- A standing collar on the floor of a gear room. It keeps grease away from the rotary union in the middle and carries the seal against the turning deck above.
- Heights count from the floor plate's top, to which the collar is joined; diameters are about the slewing axis.
- Deck underside: at 121 mm, turning at up to 9°/s.
- Seal: rubber V-ring V-325A, stretched over the collar. It suits outside diameters of 310 to 335 mm, and its body must be backed up to 5 mm below the deck.
- Union inside: 180 mm diameter. A pinion outside comes as near as 260 mm to the axis.
- Load: seal grip and grease only.
- Yearly need: 40.

The seal sets the range of diameters, and a common tube size of about 324 mm falls in the middle of it. So the wall is a length of S235 tube, sawn square at both ends, with no rolling and no seam to dress under the rubber.

It is 116 mm long: the deck's height of 121 mm, less the 5 mm at which the seal's body has to end. The rim then backs the seal to its edge, and only the lip touches the deck.

The wall is 5 mm thick. The loads would allow less, but this thickness stays round when it is welded to the floor plate, and the seal needs a round seat. The 314 mm bore leaves 67 mm round the union.

The model, in CadQuery:

```python
"""Pan wall."""

import cadquery as cq

BASE_Z = 3200
FLANGE_T = 40
DRUM_H = 205
RING_SEAT_T = 45
LEDGE_UP = 6
LEDGE_T = 10
PAN_T = 4
PAN_WALL_D = 324
PAN_WALL_T = 5
PAN_WALL_GAP = 5
RING_H = 90
RING_STEP = 10
RING_Z = BASE_Z + FLANGE_T + DRUM_H + RING_SEAT_T
DECK_T = 50
DECK_RECESS = 4
DECK_Z = RING_Z + RING_STEP + RING_H - DECK_RECESS + DECK_T
PAN_Z = RING_Z - RING_SEAT_T + LEDGE_UP + LEDGE_T
outside = PAN_WALL_D
bore = PAN_WALL_D - 2 * PAN_WALL_T
length = DECK_Z - DECK_T - PAN_WALL_GAP - PAN_Z - PAN_T

result = cq.Workplane("XY").circle(outside / 2).circle(bore / 2).extrude(length)
```
